A small brushed motor drives a toy quadcopter's rotor through one pair of gears. This is the gear on the motor.

Distances run along the shaft from the motor's face.
- Shaft: 1.0 mm, ending at 4.8 mm, with a straight knurl 1.08 mm across from 1.2 to 4.2 mm.
- Mating wheel: acetal, 60 teeth, module 0.4, 20°, profile shift −0.4, thinned by 0.15 mm for backlash. Tip diameter 24.4 mm, root 22.56 mm, centres 13.8 mm apart. It lies from 1.7 to 4.2 mm and can move 0.25 mm toward the motor.
- A fence stands 2.6 mm from the shaft's axis.

Torque is 0.8 mN·m in hover and 1.8 mN·m at most, at up to 41,000 rpm, without added grease. Half of the motors turn clockwise and half anticlockwise. Volume: 400,000 a year.

The centres settle the tooth count: 2 × 13.8 / 0.4 = 69, less 60, leaves 9. So few teeth would be weak at the root, so the profile is shifted by +0.4, which matches the wheel and keeps the centres. The tooth is then 0.74 mm thick at the pitch circle instead of 0.63 mm. Tip and root diameters are 4.64 and 2.8 mm, with 0.2 mm of clearance at both.

At 1.8 mN·m the tooth force is 1.0 N. Over 2.5 mm of face that gives about 1.0 / (2.5 × 0.4 × 0.3) = 3.3 MPa, easy for nylon. PA6 also runs well dry against acetal, and moulding forms the teeth and bore together.

The bore is 0.99 mm, so the knurl bites by 0.09 mm and leaves 0.9 mm of wall under the teeth. A length of 4 mm covers the wheel at both ends of its travel.

The model, in CadQuery:

```python
"""Pinion. z = 0 is its end away from the motor, 4.7 mm from the motor's face, and +z points to the motor."""

import math
import cadquery as cq

MODULE = 0.4
PINION_TEETH = 9
SHIFT = 0.4
PRESSURE_ANGLE, ADDENDUM, DEDENDUM = 20, 0.9, 1.4
PINION_L = 4
PINION_BORE = 0.99


def tan(degrees):
    return math.tan(math.radians(degrees))


def teeth(count, shift, backlash):
    """An involute wheel with a tooth on +x."""
    pitch_r = MODULE * count / 2
    base_r, tip_r, root_r = pitch_r * math.cos(math.radians(PRESSURE_ANGLE)), pitch_r + MODULE * (ADDENDUM + shift), pitch_r - MODULE * (DEDENDUM - shift)
    thickness = MODULE * (math.pi / 2 + 2 * shift * tan(PRESSURE_ANGLE)) - backlash

    def involute(r):
        angle = math.acos(min(base_r / r, 1))
        return math.tan(angle) - angle

    def point(r, tooth, side):
        angle = 2 * math.pi * tooth / count + side * (thickness / (2 * pitch_r) + involute(pitch_r) - involute(r))
        return (r * math.cos(angle), r * math.sin(angle))

    radii = [root_r + (tip_r - root_r) * k / 5 for k in range(6)]
    outline = cq.Workplane("XY").moveTo(*point(root_r, 0, -1))
    for tooth in range(count):
        outline = (
            outline.spline([point(r, tooth, -1) for r in radii])
            .lineTo(*point(tip_r, tooth, 1))
            .spline([point(r, tooth, 1) for r in radii[::-1]])
            .lineTo(*point(root_r, tooth + 1, -1))
        )
    return outline.close()


result = (
    teeth(PINION_TEETH, SHIFT, 0)
    .extrude(PINION_L)
    .faces(">Z")
    .workplane(origin=(0, 0, 0))
    .hole(PINION_BORE)
)
```
